- Supports the lower run of a rubber track. Two sit on each roller axle, one at either end.
- Axle end: a knurled seat 7.48 mm in diameter that reaches 9 mm past the bearing's face.
- Bearing: its inner ring, 8 to 10.6 mm across, turns with the axle. Its flange, 18 mm across and flush with the ring, stands still.
- Track: its smooth inside lies 26 mm from the axle's centre. From the bearing's face to the track's edge there are 13 mm.
- The next axle is 88 mm away.
- Load: 315 N on one roller, with grit and water between it and the track.
- 360 a year. They must not work loose.

Grit, water and a rubber belt favour a plastic that neither rusts nor swells, so the roller is turned from acetal rod.

The track's distance sets the diameter at 52 mm. An 11 mm tread uses most of the 13 mm of belt available and keeps the pressure on the rubber low.

A boss 10.4 mm across and 0.5 mm high rests on the bearing's inner ring only. Without it the roller's face would rub on the flange that stands still.

The bore is 7.4 mm, 0.08 mm under the knurl, which bites into the plastic and holds the roller without a screw.

The outer face is recessed 5 mm deep and 44 mm across. That leaves a 4 mm rim and a 6 mm web, saves mass, and hides the axle's end, which stops 2.5 mm inside the roller's outer face.

CAD program (CadQuery, mm):

```python
"""Roller. Its boss lies on the inner ring of a bearing."""

import cadquery as cq

LEAD_IN = 0.5
ROLLER_R, ROLLER_WIDTH, ROLLER_BORE, ROLLER_BOSS = 26, 11, 7.4, 0.5

face, web = ROLLER_BOSS + ROLLER_WIDTH, ROLLER_BOSS + ROLLER_WIDTH - 5
boss_r, rim_r, bore_r = 10.4 / 2, ROLLER_R - 4, ROLLER_BORE / 2

# (r, z) points of the half section, with the lead-ins drawn in
profile = [
    (boss_r, 0),
    (boss_r, ROLLER_BOSS),
    (ROLLER_R - LEAD_IN, ROLLER_BOSS),
    (ROLLER_R, ROLLER_BOSS + LEAD_IN),
    (ROLLER_R, face - LEAD_IN),
    (ROLLER_R - LEAD_IN, face),
    (rim_r + LEAD_IN, face),
    (rim_r, face - LEAD_IN),
    (rim_r, web),
    (bore_r + LEAD_IN, web),
    (bore_r, web - LEAD_IN),
    (bore_r, LEAD_IN),
    (bore_r + LEAD_IN, 0),
]

result = cq.Workplane("XZ").polyline(profile).close().revolve(360, (0, 0, 0), (0, 1, 0))
```
